Under a compass bowl this ring adds at least 0.9 kg low down and holds the thin metal membrane, 173.4 mm across, that lets the liquid expand. From the bowl's flat foot, 210 mm across with a 170 mm opening, the membrane's rim lies 11 mm down and its middle must move freely; a 180 x 2.5 mm O-ring seals the foot against 0.2 bar. The foot has eight M4 holes on a 195 mm circle, one turned 10 degrees out of the even pattern, and a cover with a 206.6 mm bore is held by four radial M3 screws 5.5 mm below the foot, one likewise turned; 300 rings are needed a year, all non-magnetic. Seen from above and counted anticlockwise from the bowl's right, the M4 holes stand at 32.5 degrees and then from 67.5 to 337.5 in steps of 45, and the M3 screws at 55, 135, 225 and 315.

Weight, seal and membrane seat go into one brass casting of about 1.0 kg. Its flange is 206 mm across, so the cover slips over it, and 10 mm thick, which gives the radial M3 holes metal all round.

Inside, a 174 mm bore runs down 11 mm to a ledge 3 mm wide. The membrane is soldered there, and the 168 mm opening below leaves it free. A keel, 184 mm across, reaches 17 mm down, putting metal under the ledge and weight where it helps most.

The O-ring's groove is 2 mm deep, so the 2.5 mm cord is squeezed by 20%, and 3.3 mm wide, so it has room to spread. It lies inside the screw circle, which keeps liquid away from the screws.

The ring is sand cast, turned, grooved on a mill and drilled in a jig. Countersinks keep the heads flush. The odd hole in each pattern makes ring and cover go back the same way, so the bowl keeps its balance.

CAD program (FreeCAD, mm):

```python
"""Ballast ring."""

import math

import FreeCAD as App
import Part
from FreeCAD import Vector

BALLAST_SCREW = (4, 16, 7.5, 2.2)
COVER_SCREW = (3, 8, 5.5, 2)
CLEARANCE = {2.5: 2.8, 3: 3.4, 4: 4.5}
FOOT_Z = -36
SCREW_R, SCREW_COUNT, SCREW_START = 97.5, 8, 22.5
BALLAST_R, BALLAST_H, KEEL_R, KEEL_H, CHAMBER_R, CHAMBER_H, LEDGE_R = 103, 10, 92, 17, 87, 11, 84
SEAL_R = 91.25
SEAL_GROOVE_W = 3.3
SEAL_GROOVE_H = 2
COVER_SCREW_Z, COVER_SCREW_START, COVER_TAP = -41.5, 45, 10
KEY_ANGLE = 10  # one rear screw of the ballast ring and one of the cover stand off their places


def turned(outline):
    """A body of revolution about z, from its (r, z) outline."""
    points = [Vector(r, 0, z) for r, z in outline]
    face = Part.Face(Part.makePolygon(points + points[:1]))
    return face.revolve(Vector(0, 0, 0), Vector(0, 0, 1), 360)


def around(count, start):
    """Angles of evenly spaced places on a circle about z."""
    return [start + i * 360 / count for i in range(count)]


def keyed(angles):
    """The first is turned out of the pattern, so that the piece goes back one way only and the bowl keeps its trim."""
    return [angles[0] + KEY_ANGLE, *angles[1:]]


def sink_d(screw):
    """The countersink in which the head lies flush."""
    return round(screw[0] + 2 * screw[3], 1)


BALLAST_PLACES = [
    Vector(SCREW_R * math.cos(math.radians(a)), SCREW_R * math.sin(math.radians(a)), -BALLAST_H)
    for a in keyed(around(SCREW_COUNT, SCREW_START))
]
COVER_TAPS = keyed(around(4, COVER_SCREW_START))


def ballast_outline():
    return [(LEDGE_R, -KEEL_H), (KEEL_R - 1, -KEEL_H), (KEEL_R, 1 - KEEL_H), (KEEL_R, -BALLAST_H), (BALLAST_R, -BALLAST_H), (BALLAST_R, 0),
            (CHAMBER_R, 0), (CHAMBER_R, -CHAMBER_H), (LEDGE_R, -CHAMBER_H)]


groove_base = Vector(0, 0, -SEAL_GROOVE_H)
seal_groove = Part.makeCylinder(SEAL_R + SEAL_GROOVE_W / 2, SEAL_GROOVE_H, groove_base).cut(
    Part.makeCylinder(SEAL_R - SEAL_GROOVE_W / 2, SEAL_GROOVE_H, groove_base)
)

ballast = turned(ballast_outline()).cut(seal_groove)

sink_r = sink_d(BALLAST_SCREW) / 2
for place in BALLAST_PLACES:
    ballast = ballast.cut(Part.makeCylinder(CLEARANCE[BALLAST_SCREW[0]] / 2, BALLAST_H, place))
    ballast = ballast.cut(Part.makeCone(sink_r, 0, sink_r, place))

# runs 1 mm out past the rim
cover_tap = Part.makeCylinder(
    COVER_SCREW[0] / 2,
    COVER_TAP + 1,
    Vector(BALLAST_R - COVER_TAP, 0, COVER_SCREW_Z - FOOT_Z),
    Vector(1, 0, 0),
)
for angle in COVER_TAPS:
    ballast = ballast.cut(cover_tap.rotated(Vector(0, 0, 0), Vector(0, 0, 1), angle))

result = ballast
Part.show(result)
```
